The last axis of a cutting robot turns the tool, and its housing joins motor, reducer and wrist head. All distances run forward from the head's front face, which offers a 63 mm bore 8 mm deep and four M4 threads on a 76 mm circle. Behind it is a pocket 105.5 mm deep for a 100 mm long motor with a 30 mm spigot and two M4 screws on a 46 mm circle. The reducer, 62 mm across and 26.5 mm long, has eight M3 threads in its back on a 56 mm circle, in pairs 12° to each side of the four axes; its output face must stand at 28 mm. A 50 × 62 × 5 mm lip seal closes the front round the tool flange. A connector bracket hangs on one side by two M3 screws. Shocks reach 180 N and 36 N m of bending; grease stays in, scale out. Build rate: 300 a year.

Motor and reducer must share one axis, so both seat on a single floor, milled with its bores from a block of 6061-T6.

The reducer's back lies at 28 - 26.5 = 1.5 mm. The motor's seat lies at -4 mm, which leaves its rear 1.5 mm clear in the pocket. The floor between them is thus 5.5 mm thick. It is tapped for the motor's M4 screws and drilled for the reducer's M3 screws, and a step round the motor's spigot takes an O-ring. The screw holes run right through, so anaerobic sealant must close the reducer's back to the floor, round each screw too, or grease leaks into the head.

A 62.9 mm spigot centres the housing in the head. The four M4 screws pass through the corners of a 70 mm square, 19 mm thick. A 36 N m shock is worst across the corners, where it loads one screw by 36 / (2 × 0.038) = 474 N.

Ahead of the square, a 68 mm round nose leaves 0.5 mm beside the screw heads and a 3 mm wall round the 62 mm bore. It ends at 33 mm, enough for the seal. A notch in its front edge takes a zero gauge.

The model, in build123d:

```python
"""Twist housing."""

import math
from collections import namedtuple
from build123d import *

X, Y, Z = Vector(1, 0, 0), Vector(0, 1, 0), Vector(0, 0, 1)
CENTRE = [(0, 0)]


def seat(origin, normal, across=None):
    """A face to work from; its normal points out of the metal."""
    return Plane(origin, x_dir=across or (Y if abs(Vector(normal).X) > 0.9 else X), z_dir=normal)


def polar(radius, angle):
    return radius * math.cos(math.radians(angle)), radius * math.sin(math.radians(angle))


def ring(pcd, count, start=0):
    return [polar(pcd / 2, start + 360 * k / count) for k in range(count)]


FIT, SLIP = 0.03, 0.1  # a close and an easy spigot are this much under their bores
LEAD = 0.5  # lead-in chamfer
FACE_GROOVE = 2
FACE_GAP = 1.15
ZERO_GAUGE, ZERO_DEPTH = 4.763, 4  # at a joint's zero, a 3/16 inch gauge lies in a notch of both links
PITCH = {3: 0.5, 4: 0.7, 5: 0.8, 6: 1, 8: 1.25, 10: 1.5, 12: 1.5, 16: 2, 20: 1.5, 32: 1.5}  # M12, M20 and M32 are those of cable glands
TAP_DRILL = {3: 2.5, 4: 3.3, 5: 4.2, 6: 5, 8: 6.8, 10: 8.5, 12: 10.5, 16: 14, 20: 18.5, 32: 30.5}
CLEAR = {3: 3.4, 4: 4.5, 5: 5.5, 6: 6.6, 8: 9, 10: 11, 16: 18}
Motor = namedtuple("Motor", "side length brake flange spigot pcd holes screw shaft reach seat")
SMALL = Motor(40, 100, 72, 5, 30, 46, 2, 4, 8, 20, 17)  # 100 W


def motor_holes(m, x=0, y=0):
    return [(x + a, y + b) for a, b in ring(m.pcd, m.holes, 45)]


TWIST_BLOCK, TWIST_CORNER, TWIST_HEIGHT, TWIST_NOSE, TWIST_LENGTH = 70, 16, 19, 68, 33
TWIST_SPIGOT = 63
TWIST_SPIGOT_LENGTH = 4
TWIST_FLOOR = 1.5
TWIST_MOTOR_SEAT = seat((0, 0, -TWIST_SPIGOT_LENGTH), -Z)
TWIST_SCREWS = ring(76, 4, 45)
TWIST_BODY = 62
TWIST_CASE_HOLES = [polar(28, a + turn) for a in (0, 90, 180, 270) for turn in (-12, 12)]
NOSE_EDGE = 1
NOSE_ZERO = [(0, TWIST_NOSE / 2 + 1.5)]
SENSOR_SEAT = seat((TWIST_BLOCK / 2, 0, 10), X)
SENSOR_SCREWS = [(-16, -5), (-16, 4.5)]


def outline(*corners):
    """A sketch through corners (x, y) or (x, y, radius)."""
    points = [c[:2] for c in corners]
    turn = sum(a[0] * b[1] - a[1] * b[0] for a, b in zip(points, points[1:] + points[:1]))
    with BuildSketch() as sketch:
        Polygon(*(points if turn > 0 else points[::-1]), align=None)
        for x, y, radius in (c for c in corners if len(c) > 2):
            fillet(sketch.vertices().sort_by_distance((x, y, 0))[0], radius)
    return sketch.sketch


def oblong(width, height, radius=0, at=(0, 0)):
    with BuildSketch() as sketch, Locations(at):
        RectangleRounded(width, height, radius) if radius else Rectangle(width, height)
    return sketch.sketch


def discs(d, at=CENTRE):
    with BuildSketch() as sketch, Locations(*at):
        Circle(d / 2)
    return sketch.sketch


def prism(sketch, start, end, plane=Plane.XY, mode=Mode.ADD):
    """Extrudes the sketch between two heights above the plane."""
    extrude(plane.offset(start) * sketch, end - start, dir=plane.z_dir, mode=mode)


def pocket(sketch, start, end, plane=Plane.XY):
    prism(sketch, start, end, plane, Mode.SUBTRACT)


def turned(*corners, on=Plane.XY, mode=Mode.ADD):
    """Revolves corners (radius, height) about the plane's normal."""
    revolve(on.location * (Plane.XZ * outline(*corners)), Axis(on.origin, on.z_dir), mode=mode)


def bore(face, d, depth, at=CENTRE, above=0, lead=0):
    """Flat-bottomed holes; above clears what stands over the face."""
    pocket(discs(d, at), -depth, above, face)
    for x, y in at if lead else ():
        turned((0, -lead), (d / 2, -lead), (d / 2 + lead, 0), (0, 0), on=Plane(face.location * Pos(x, y)), mode=Mode.SUBTRACT)


def tapped(face, size, depth, at=CENTRE, above=0):
    """Blind threads, drilled three pitches deeper."""
    bore(face, size, depth, at, above)
    bore(face, TAP_DRILL[size], depth + 3 * PITCH[size], at)


def zero_way(at):
    """The middle line of a zero notch, from its outer end to its root."""
    root = Vector(at[0])
    return [tuple(end)[:2] for end in (root + root.normalized() * 8, root)]


def zero_notch(face, at, depth=ZERO_DEPTH, above=0):
    outer, root = (Vector(end) for end in zero_way(at))
    with BuildSketch(mode=Mode.PRIVATE) as notch:
        SlotCenterPoint((outer + root) / 2, outer, ZERO_GAUGE)
    pocket(notch.sketch, -depth, above, face)


def spigot(d, play=FIT):
    return (d - play) / 2


with BuildPart() as housing:
    prism(oblong(TWIST_BLOCK, TWIST_BLOCK, TWIST_CORNER), 0, TWIST_HEIGHT)
    turned((0, -TWIST_SPIGOT_LENGTH), (spigot(TWIST_SPIGOT, SLIP) - LEAD, -TWIST_SPIGOT_LENGTH), (spigot(TWIST_SPIGOT, SLIP), LEAD - TWIST_SPIGOT_LENGTH), (spigot(TWIST_SPIGOT, SLIP), 1),
           (TWIST_NOSE / 2, 1), (TWIST_NOSE / 2, TWIST_LENGTH - NOSE_EDGE), (TWIST_NOSE / 2 - NOSE_EDGE, TWIST_LENGTH), (0, TWIST_LENGTH))
    bore(Plane.XY.offset(TWIST_LENGTH), TWIST_BODY, TWIST_LENGTH - TWIST_FLOOR, lead=LEAD)
    bore(TWIST_MOTOR_SEAT, SMALL.spigot, TWIST_SPIGOT_LENGTH + TWIST_FLOOR)
    bore(TWIST_MOTOR_SEAT, SMALL.spigot + 2 * FACE_GROOVE, FACE_GAP)  # for the motor's O-ring
    zero_notch(Plane.XY.offset(TWIST_LENGTH), NOSE_ZERO)
    for d, at in ((CLEAR[3], TWIST_CASE_HOLES), (SMALL.screw, motor_holes(SMALL))):
        pocket(discs(d, at), -TWIST_SPIGOT_LENGTH, TWIST_FLOOR)
    pocket(discs(CLEAR[4], TWIST_SCREWS), 0, TWIST_HEIGHT)
    tapped(SENSOR_SEAT, 3, 5, SENSOR_SCREWS)

result = housing.part
```
